- Job: keeps two ball bearings apart on a roller's axle, so that the axle nuts can be tightened without loading the balls.
- Bearings: type 608, bore 8 mm, inner ring 12.5 mm outside. Their facing sides are 46 mm apart.
- Axle: M8 threaded rod, pushed through after the bearings and this part are in place.
- Around it: four ribs of the housing leave a 12.7 mm passage.
- Load: the nuts' squeeze, allow 5 kN along the axis. It turns with the axle, at about 10 rpm.
- Salt air and damp, behind sealed bearings.
- Four a year.

The length decides how the bearings run, so this is a turned sleeve, faced at both ends to 46 mm. The outside is 12 mm. That stays within the 12.5 mm inner rings, so it can't rub on the seals or outer rings, and leaves 0.35 mm to the ribs all round. The bore is 8.2 mm, a free fit on the rod.

All four end edges have 0.3 mm chamfers. The inner ones guide the rod in from either side. They reduce the end faces to a ring from 8.8 to 11.4 mm, 41 mm², so 5 kN presses with about 121 N/mm². Aluminium 6061-T6 yields at roughly twice that, turns easily and doesn't rust.

CAD program (CadQuery, mm):

```python
"""Bearing spacer."""

import cadquery as cq

CLEAR = {2.2: 2.6, 2.9: 3.4, 3: 3.4, 5: 5.5, 8: 8.2}
BEARING_W = 7
SPACER_D = 12
SPACER_EDGE = 0.3
SOCKET_L = 60
SPACER_L = SOCKET_L - 2 * BEARING_W


def sleeve(length):
    """A turned sleeve on the axle that touches inner rings only"""
    return (
        cq.Workplane("XY")
        .circle(SPACER_D / 2)
        .circle(CLEAR[8] / 2)
        .extrude(length)
        .edges("%CIRCLE")
        .edges(cq.selectors.RadiusNthSelector(-1))
        .chamfer(SPACER_EDGE)
    )


spacer = (
    sleeve(SPACER_L)
    .edges("%CIRCLE")
    .edges(cq.selectors.RadiusNthSelector(0))
    .chamfer(SPACER_EDGE)
)

result = spacer
```
